Chassis and blade housing of a 130 kg slope mower. Datum: on its top face, midway between the axles, 160 above ground; x left, y rearward, z up. Bolts are M8 unless noted.
- Wheels, 365 diameter: centres x ±361, y ±352.5, z 22.5. Brackets lie on side faces at x ±289; bolts (±42, −46) and (±55, −90) from each axle.
- Engine: crank (0, −62), pilot 80; bolts on a 203 circle at 20°, 160°, 270°, threaded in the engine.
- Cutter: 550 circle about the crank, down to z −98.
- Generator: bolts (±100, 157/221); 75 pulley passes through, sliding y 169–209.
- Guard (±240, −417/49); hood (±249, 133/252); electrical box (±199, 298/454).
- M6: batteries (0, 411.5/433.5); belt cover (±75, −93/−45/81/290); seven per end flap, pitch 83.
- Cable clips, 6.5: (136, −140), (128, 76), (−157, −140), (−128, 96).
- Clear 1.5 m crests and the foot of 30° banks; 3 g bumps.
- 400 yearly.

One sheet has to hold the wheels and enclose the blades, so I fold it from 4 mm S235: laser-cut, skirts and end lips bent down, then powder coated. No tooling is needed at 400 a year.

The skirts are 110 deep. That covers the cutter by 12 and still clears a 1.5 m crest by about 13. Inside they are 570 apart, 10 clear of the blade circle on each side. Their rear corners are cut back at 30° for the foot of a bank.

A wheel stands 72 outside its skirt. At 3 g that is 957 N × 0.072 m = 69 N m spreading the skirt. So each end lip, folded 73°, runs 50 further down as a gusset, and the four corner seams are welded. Radius 6 reliefs keep the folds from tearing where they meet.

The bolt holes take clinch nuts, because nobody can hold a nut underneath. Only the engine's holes are plain 9 mm.

The part in CadQuery (millimetres):

```python
"""Deck. Chassis and blade housing in one; its origin is on the top face, midway between the axles. Clinch nuts take every bolt but the engine's."""

from math import cos, radians, sin, tan
import cadquery as cq

PLATE = 4
CLEAR = {3: 3.4, 4: 4.5, 5: 5.5, 6: 6.6, 8: 9}
CLINCH = {3: (4.2, 6.3, 1.5), 4: (5.4, 7.9, 2), 5: (6.4, 8.7, 2), 6: (8.7, 11, 4), 8: (10.5, 12.7, 5.5)}  # hole, body, height
SIDES = (1, -1)  # left, right
WHEELBASE = 705
TYRE_D = 365
AXLE_Z = TYRE_D / 2
DECK_W, DECK_FRONT, DECK_REAR, DECK_TOP, SKIRT = 578, -430, 495, 160, 110  # front and rear: where the flat top ends
LIP, LIP_ANGLE, LIP_BOLT = 28, 73, 13  # along the lip's flat
CORNER_RELIEF = 6  # radius where the folds of skirt and lip meet
GUSSET, GUSSET_TOE, GUSSET_R, SEAM_GAP = 50, 8, 20, 1.5  # behind the flaps each lip runs down the skirts and is welded to them
TAIL_Y, TAIL_ANGLE = 485, 30  # the skirts clear a crest of 1.3 m radius, and their rear corners are cut back for the foot of a bank
FLAP_BOLTS = 7
FLAP_PITCH = 83
LOWER_LUG = (42, -46)
SKIRT_BOLT = (55, -90)
RAIL_X = 240
RAIL_FRONT = -455
RAIL_SPAN = 542
FOOT_REACH = 38
CRANK_Y, ENGINE_PCD, ENGINE_FEET, ENGINE_PILOT_D = -62, 203, (20, 160, 270), 80  # foot and pilot
BELT_CENTRES = 246
GENERATOR_Y = CRANK_Y + BELT_CENTRES
SLIDE_BOLTS = (200, 64)
BELT_OPENING = 80
SLIDE_IN, SLIDE_OUT = 15, 25  # to lay the belt, and to take it up
SLIDE_Y = GENERATOR_Y + (SLIDE_OUT - SLIDE_IN) / 2
PAN_BOLT_X = 75
PAN_BOLT_Y = (-45, 81, 290)
NOSE_BOLT_Y = -93
HOOD_Y = 110
HOOD_BOLT_X, HOOD_BOLT_Y = 249, (23, 142)
BOX_Y = 276
TAB_X = 199
TAB_Y = (22, 178)
CLIP_AT = ((136, -140), (128, 76), (-157, -140), (-128, 96))
CLIP_HOLE = 6.5
BATTERY_Y = 422.5
TIE_PITCH = 22


def polar(radius, angle):
    return radius * cos(radians(angle)), radius * sin(radians(angle))


def edge_flange(middle, out, turn, width, straight, t, angle=90):
    """Folds a flange from a sheet's edge. middle lies on the outside face, where the sheet runs toward out and bends toward turn."""
    plane = cq.Plane(middle, out, cq.Vector(*out).cross(cq.Vector(*turn)))
    run_x, run_y = polar(straight, angle)

    def on_bend(radius, turned):
        x, y = polar(radius, turned - 90)
        return x, y + 2 * t

    inside_x, inside_y = on_bend(t, angle)
    return (
        cq.Workplane(plane)
        .moveTo(0, 0)
        .threePointArc(on_bend(2 * t, angle / 2), on_bend(2 * t, angle))
        .line(run_x, run_y)
        .lineTo(inside_x + run_x, inside_y + run_y)
        .lineTo(inside_x, inside_y)
        .threePointArc(on_bend(t, angle / 2), (0, t))
        .close()
        .extrude(width / 2, both=True)
    )


def four(pitch_x, pitch_y, y=0):
    return [(sx * pitch_x / 2, y + sy * pitch_y / 2) for sx in SIDES for sy in SIDES]


def row(count, pitch):
    return [(k - (count - 1) / 2) * pitch for k in range(count)]


DECK_ENDS = ((DECK_FRONT, -1), (DECK_REAR, 1))
LIPS = [
    cq.Location((0, y, -2 * PLATE))
    * cq.Location((0, 0, 0), (0, 0, 1), 90 + 90 * way)
    * cq.Location((0, 0, 0), (1, 0, 0), LIP_ANGLE)
    * cq.Location((0, -LIP_BOLT, 2 * PLATE))
    for y, way in DECK_ENDS
]  # z outward, y up
FLAP_HOLES = [(x, 0) for x in row(FLAP_BOLTS, FLAP_PITCH)]
SKIRT_HOLES = [
    (end * WHEELBASE / 2 + side * y, AXLE_Z - DECK_TOP + z)
    for end in (-1, 1)
    for side in SIDES
    for y, z in (LOWER_LUG, SKIRT_BOLT)
]
FOOT_BOLTS = [(side * RAIL_X, y) for side in SIDES for y in (RAIL_FRONT + FOOT_REACH, RAIL_FRONT + RAIL_SPAN - FOOT_REACH)]
ENGINE_HOLES = [(x, CRANK_Y + y) for x, y in (polar(ENGINE_PCD / 2, angle) for angle in ENGINE_FEET)]
PAN_HOLES, NOSE_HOLES = ([(side * PAN_BOLT_X, y) for side in SIDES for y in ys] for ys in (PAN_BOLT_Y, [NOSE_BOLT_Y]))
SLIDE_HOLES = four(*SLIDE_BOLTS, SLIDE_Y)
HOOD_HOLES = [(side * HOOD_BOLT_X, HOOD_Y + y) for side in SIDES for y in HOOD_BOLT_Y]
TAB_HOLES = [(side * TAB_X, BOX_Y + y) for side in SIDES for y in TAB_Y]
TIE_HOLES = [(0, BATTERY_Y + y) for y in row(2, TIE_PITCH)]

bend, middle, lip_w = 2 * PLATE, (DECK_FRONT + DECK_REAR) / 2, DECK_W - 2 * (PLATE + SEAM_GAP)
flare = (SKIRT - bend - PLATE) / tan(radians(LIP_ANGLE))

# flat top, relieved at its corners
deck = (
    cq.Workplane("XY", origin=(0, middle, 0))
    .rect(DECK_W - 2 * bend, DECK_REAR - DECK_FRONT)
    .extrude(-PLATE)
)
deck = deck.cut(
    cq.Workplane("XY")
    .pushPoints(four(DECK_W - 2 * bend, DECK_REAR - DECK_FRONT, middle))
    .circle(CORNER_RELIEF)
    .extrude(-PLATE)
)

# skirts
for side in SIDES:
    deck = deck.union(
        edge_flange((side * (DECK_W / 2 - bend), middle, 0), (side, 0, 0), (0, 0, -1), DECK_REAR - DECK_FRONT - 2 * CORNER_RELIEF, PLATE, PLATE)
    )
    skirt_plane = cq.Workplane("YZ", origin=(side * (DECK_W - PLATE) / 2, 0, 0))
    skirt = (
        skirt_plane
        .polyline([
            (DECK_FRONT - bend, -bend - PLATE),
            (DECK_FRONT - bend - flare, -SKIRT),
            (DECK_REAR + bend + flare, -SKIRT),
            (DECK_REAR + bend, -bend - PLATE),
        ])
        .close()
        .extrude(PLATE / 2, both=True)
    )
    tail = (
        skirt_plane
        .polyline([
            (TAIL_Y, -SKIRT),
            (TAIL_Y + SKIRT, -SKIRT),
            (TAIL_Y + SKIRT, -SKIRT + SKIRT * tan(radians(TAIL_ANGLE))),
        ])
        .close()
        .extrude(PLATE, both=True)
    )
    deck = deck.union(skirt.cut(tail))

# lips and their gussets
toe_x = lip_w / 2 - GUSSET_TOE
lip_profile = (
    cq.Sketch()
    .polygon([
        (-lip_w / 2, LIP - PLATE),
        (-lip_w / 2, -GUSSET),
        (-toe_x, -GUSSET),
        (GUSSET - toe_x, 0),
        (toe_x - GUSSET, 0),
        (toe_x, -GUSSET),
        (lip_w / 2, -GUSSET),
        (lip_w / 2, LIP - PLATE),
        (-lip_w / 2, LIP - PLATE),
    ])
    .vertices(">>Y[1]")
    .fillet(GUSSET_R)
)
for (y, way), lip in zip(DECK_ENDS, LIPS):
    deck = deck.union(
        edge_flange((0, y, 0), (0, way, 0), (0, 0, -1), DECK_W - 2 * (bend + CORNER_RELIEF), PLATE, PLATE, LIP_ANGLE)
    )
    deck = deck.union(
        cq.Workplane(cq.Plane(lip * cq.Location((0, LIP_BOLT - LIP, 0))))
        .placeSketch(lip_profile)
        .extrude(-PLATE)
    )

# steps where the folds end
steps = [(side * (DECK_W - PLATE) / 2, y - way * CORNER_RELIEF, -bend - PLATE) for side in SIDES for y, way in DECK_ENDS]
steps += [
    (lip * cq.Location((side * (DECK_W / 2 - bend - CORNER_RELIEF), LIP_BOLT - PLATE, -PLATE / 2))).toTuple()[0]
    for side in SIDES
    for lip in LIPS
]
step_edges = [deck.edges(cq.selectors.NearestToPointSelector(at)).val() for at in steps]
deck = deck.newObject(step_edges).fillet(CORNER_RELIEF / 2)

# holes in the lips and skirts
for lip in LIPS:
    deck = deck.cut(cq.Workplane(cq.Plane(lip)).pushPoints(FLAP_HOLES).circle(CLINCH[6][0] / 2).extrude(-PLATE))
deck = deck.cut(cq.Workplane("YZ").pushPoints(SKIRT_HOLES).circle(CLINCH[8][0] / 2).extrude(DECK_W / 2 + PLATE, both=True))

# holes in the flat top
for d, places in (
    (CLINCH[8][0], FOOT_BOLTS + HOOD_HOLES + TAB_HOLES + SLIDE_HOLES),
    (CLINCH[6][0], TIE_HOLES + PAN_HOLES + NOSE_HOLES),
    (CLEAR[8], ENGINE_HOLES),
    (CLIP_HOLE, CLIP_AT),
    (ENGINE_PILOT_D + 1, [(0, CRANK_Y)]),
):
    deck = deck.cut(cq.Workplane("XY").pushPoints(places).circle(d / 2).extrude(-PLATE))
deck = deck.cut(
    cq.Workplane("XY", origin=(0, SLIDE_Y, 0))
    .rect(BELT_OPENING, BELT_OPENING + SLIDE_IN + SLIDE_OUT)
    .extrude(-PLATE)
    .edges("|Z")
    .fillet(10)
)

result = deck
```
